- Job: hold a silicone septum in the headplate of a small glass fermenter, so that a needle can inoculate the culture through it.
- Datum: the headplate's top face. The port is tapped M12 × 1 for 8 mm, then bored 11 mm to a floor 11.5 mm down. A 6.2 mm passage leads on into the vessel.
- The septum is 11 mm across and 3 mm thick, lies on that floor, and seals when squeezed by a fifth.
- The lab's pin key tightens it from above: two pins 13 mm apart, for holes of 2.5 mm, 4 mm deep.
- Neighbours leave a circle of 22 mm round the port's axis, too tight for fingers.
- Up to 0.5 bar from below; steam at 121 °C, culture vapour, ethanol.
- 200 a year.

The screw has to stop on the septum and not on the plate. As drawn, its nose reaches 9.1 mm below the plate's face, while the free septum's top lies at 8.5 mm, so it squeezes the rubber by 0.6 mm, a fifth. No shoulder sets that depth: once the nose touches the septum, the key gives the screw 0.6 of a turn more. The head starts 8 mm above the plate and can't seat first.

I turn it from 316L bar, which stands steam and culture. The thread goes 6.5 mm into the port's 8 mm. Below it the nose is 10.6 mm across and passes freely down the 11 mm bore. A 6.2 mm hole runs right through for the needle, in line with the passage below.

The head is 18 mm across and 11 mm high, inside the 22 mm circle. It is knurled for starting the thread, and two holes in its top take the pin key for the last turn. They leave 2.1 mm of metal to the needle's hole and 1.2 mm to the outside.

The model, in build123d:

```python
"""Septum screw."""

from build123d import *

UP = (Align.CENTER, Align.CENTER, Align.MIN)
CUT = Mode.SUBTRACT
EDGE = 0.5
TUBE_D = 6
TUBE_PLAY = 0.2
GLAND_THREAD = 6.5
GLAND_D = 18
GLAND_NECK = 8
GLAND_H = 19
KEY_PIN_D, KEY_PIN_SPAN, KEY_PIN_DEEP = 2.5, 13, 4  # a pin key tightens the screw from above
SEPTUM_M = 12
SEPTUM_T = 3
SEPTUM_SQUEEZE = 0.6
SMALL_SEAT = 11.5


def rod(d, z0, z1, mode=Mode.ADD):
    with Locations((0, 0, z0)):
        Cylinder(d / 2, z1 - z0, align=UP, mode=mode)


def bore(d, z0, z1):
    rod(d, z0, z1, CUT)


def cone(d0, d1, z0, z1, mode=Mode.ADD):
    with Locations((0, 0, z0)):
        Cone(d0 / 2, d1 / 2, z1 - z0, align=UP, mode=mode)


def bevel(piece, d, z, size=EDGE):
    """Chamfers the round edge of that diameter and height."""
    rims = piece.edges().filter_by(GeomType.CIRCLE)
    chamfer([e for e in rims if abs(2 * e.radius - d) < 0.01 and abs(e.arc_center.Z - z) < 0.01], size)


def root(d, pitch):
    """Just under a thread's core."""
    return round(d - 1.4 * pitch, 1)


def pair(at, dx=0, dy=0):
    return [(at[0] - dx / 2, at[1] - dy / 2), (at[0] + dx / 2, at[1] + dy / 2)]


KEY_PINS = pair((0, 0), KEY_PIN_SPAN)
head = GLAND_D
thread = SEPTUM_M
nose = SMALL_SEAT - SEPTUM_T + SEPTUM_SQUEEZE
passage = TUBE_D + TUBE_PLAY

core = root(thread, 1)
with BuildPart() as piece:
    rod(head, GLAND_NECK, GLAND_H)
    rod(thread, -GLAND_THREAD, GLAND_NECK)
    rod(core, -nose, 0)
    cone(core, thread, -GLAND_THREAD - (thread - core) / 2, -GLAND_THREAD)
    for z in (GLAND_NECK, GLAND_H):
        bevel(piece, head, z)
    bore(passage, -nose, GLAND_H)
    with Locations(*KEY_PINS):
        bore(KEY_PIN_D, GLAND_H - KEY_PIN_DEEP, GLAND_H)

result = piece.part
```
